- Closes the opening under a drone's nose and lets cooling air in to the speed controller behind it.
- Datum: y aft from the wing's leading edge, z down from the boom axis.
- Opening in side view: y -277 to -176, everything below a line from z 85 (front) to z 99 (rear), corners R9. Shell wall 1.5 mm.
- Hull sections (half width / widest z / belly z / lower exponent): y -292: 44 / 50 / 93 / 2.3; y -235: 61 / 46 / 103 / 2.7; y -150: 79 / 40 / 111 / 3.1.
- Controller: 95 g, 38 mm wide, hung under a shelf. Its two ears have M3 clearance holes at x ±25, y -226, lower faces at z 73. Screws come from above, through shelf and ears, and reach 8 mm past the ears.
- Air: 2.5 l/s at 80 km/h. Landing 3.5 g.
- It must come off for service.
- 80 a year.

Two existing screw places can hold both the controller and its cover, so the grille needs no screws of its own outside. Two 7 mm posts reach up to the controller's ears with 2.3 mm pilot holes, 10 mm deep, for 2.9 mm tapping screws. Undoing two screws frees both. The controller pulls only 0.095 x 9.81 x 3.5 = 3.3 N.

Laser-sintered PA12 suits a double-curved panel with posts at 80 a year.

The rim laps the shell by 3.5 mm all round and stands 1.5 mm proud, so it hides the routed edge and stops the panel from being drawn in. Inside the opening the panel is 2.5 mm thick, with 0.4 mm of play.

Three slots, 42 mm wide and 19, 25 and 31 mm long, leave 5 mm bars. They open about 3,100 mm², so 2.5 l/s enters at only 0.8 m/s. The slots stop just short of the posts.

The model, in CadQuery:

```python
"""Nose grille."""

import math
import cadquery as cq

Y, Z = cq.Vector(0, 1, 0), cq.Vector(0, 0, 1)
SIDES = (1, -1)  # right, left
PLY = 3  # thickness of the controller's shelf
PANEL_GAP = 0.4  # round hatches and covers
PILOT = {2.2: 1.7, 2.9: 2.3}
HULL = [(-332, 30, 22, 82, 2, 2, 52), (-292, 44, 5, 93, 2.2, 2.3, 50), (-235, 61, -14, 103, 2.5, 2.7, 46), (-150, 79, -33, 111, 2.9, 3.1, 40),
        (-50, 91, -46, 114, 3.4, 3.3, 30), (40, 94, -52, 114, 3.8, 3.3, 22), (160, 94, -49, 114, 3.8, 3.3, 22), (265, 90, -34, 113, 3.4, 3.2, 30),
        (400, 70, -14, 110, 2.8, 2.8, 46), (550, 51, 3, 103, 2.6, 2.6, 54), (740, 34, 25, 93, 2.5, 2.5, 58), (860, 26, 32, 85, 2.5, 2.5, 58), (955, 14, 39, 78, 2.5, 2.5, 58)]
SHELL_BOND = 0.15
DRAFT = 1.3
NOTCH_R = 9  # the router's corner
GRILLE_OPENING = ([(-277, 130), (-277, 85), (-176, 99), (-176, 130)], NOTCH_R)
GRILLE_SLOTS, GRILLE_WIDTH = [(-273, -254), (-249, -224), (-219, -188)], 42
SHELF_Z = 68
CRUISE_ESC_Y = -226
CRUISE_ESC_EARS = 50
EAR, GRILLE_POSTS = 2, [(side * CRUISE_ESC_EARS / 2, CRUISE_ESC_Y) for side in SIDES]


def blend(rows, u):
    """The row at station u, on curves that pass through the rows and never overshoot them."""
    rates = [[(q - p) / (b[0] - a[0]) for p, q in zip(a, b)] for a, b in zip(rows, rows[1:])]
    slopes = [rates[0], *([2 * p * q / (p + q) if p * q > 0 else 0 for p, q in zip(a, b)] for a, b in zip(rates, rates[1:])), rates[-1]]
    if not rows[0][0] <= u <= rows[-1][0]:
        k = 0 if u < rows[0][0] else -1
        return [v + m * (u - rows[k][0]) * (i < 4) for i, (v, m) in enumerate(zip(rows[k], slopes[k]))]
    k = min(sum(r[0] <= u for r in rows), len(rows) - 1) - 1
    h = rows[k + 1][0] - rows[k][0]
    t = (u - rows[k][0]) / h
    return [(1 + 2 * t) * (1 - t) ** 2 * a + t * (1 - t) ** 2 * h * p + t * t * (3 - 2 * t) * b + t * t * (t - 1) * h * q for a, b, p, q in zip(rows[k], rows[k + 1], slopes[k], slopes[k + 1])]


def section_point(row, t, draft):
    """A superellipse in (x, z); t runs from 0 on the +z centre line to pi on the -z one."""
    _, half, z0, z1, n0, n1, mid = row
    high, n = (z1 - mid, n1) if t < math.pi / 2 else (mid - z0, n0)
    x = half * round(math.sin(t), 12) ** (2 / n)
    return cq.Vector(x, 0, mid + (high - x * math.tan(math.radians(draft))) * math.copysign(abs(math.cos(t)) ** (2 / n), math.cos(t)))


def flank(rows, y, side=1, inset=0, draft=0):
    """One side of a body's section at y, inset square to its skin."""
    row, fore, aft = (blend(rows, u) for u in (y, y - 1, y + 1))
    fine = [section_point(row, k * math.pi / 120, draft) for k in range(121)]
    run = [0]
    for a, b in zip(fine, fine[1:]):
        run.append(run[-1] + (b - a).Length)
    points = []
    for step in range(15):
        along = run[-1] * step / 14
        k = min(sum(r <= along for r in run), 120) - 1
        t = min((k + (along - run[k]) / (run[k + 1] - run[k])) * math.pi / 120, math.pi)
        out = (section_point(row, t + 0.001, draft) - section_point(row, t - 0.001, draft)).cross(Y).normalized() if 0 < step < 14 else Z * math.cos(t)
        slope = out.dot(section_point(aft, t, draft) - section_point(fore, t, draft)) / 2
        point = section_point(row, t, draft) - out * (inset * math.hypot(1, slope))
        points.append(cq.Vector(side * point.x, y, point.z))
    ways = [cq.Vector(way * side, 0, -math.tan(math.radians(draft))).normalized() * (points[1] - points[0]).Length for way in SIDES]
    return cq.Edge.makeSpline(points, tangents=ways, parameters=list(range(15)), scale=False)


def stations(a, b, step):
    count = max(round((b - a) / step), 4)
    return [a + (b - a) * k / count for k in range(count + 1)]


def body(rows, inset, ys, draft=0):
    return cq.Solid.makeLoft([cq.Wire.assembleEdges([flank(rows, y, side, inset, draft) for side in SIDES]) for y in ys])


def hull(inset, y0, y1):
    """The fuselage between two stations, inset from its outer skin."""
    return cq.Workplane(obj=body(HULL, inset, stations(y0, y1, 28), DRAFT))


def opening(shape, grow):
    """The prism of an opening in the fuselage's side view."""
    points, r = shape
    return (
        cq.Workplane("YZ", origin=(-120, 0, 0))
        .polyline(points)
        .close()
        .offset2D(grow, "intersection")
        .extrude(240)
        .edges("|X")
        .fillet(r + grow)
    )


span = (-292, -160)

# its rim lies on the shell
shell = hull(-SHELL_BOND, *span).cut(opening(GRILLE_OPENING, -PANEL_GAP))
part = (
    hull(-1.5, *span)
    .intersect(opening(GRILLE_OPENING, 3.5))
    .cut(shell)
    .cut(hull(1, *span))
)

for y0, y1 in GRILLE_SLOTS:
    slot = (
        cq.Workplane("XY", origin=(0, (y0 + y1) / 2, 70))
        .rect(GRILLE_WIDTH, y1 - y0)
        .extrude(60)
        .edges("|Z")
        .fillet(2.5)
    )
    part = part.cut(slot)

# posts that reach up to the speed controller's ears
post_base = (0, 0, SHELF_Z + PLY + EAR)
pilots = cq.Workplane("XY", origin=post_base).pushPoints(GRILLE_POSTS).circle(PILOT[2.9] / 2).extrude(10)
posts = (
    cq.Workplane("XY", origin=post_base)
    .pushPoints(GRILLE_POSTS)
    .circle(7 / 2)
    .extrude(40)
    .cut(pilots)
    .intersect(hull(0, *span))
)

result = part.union(posts)
```
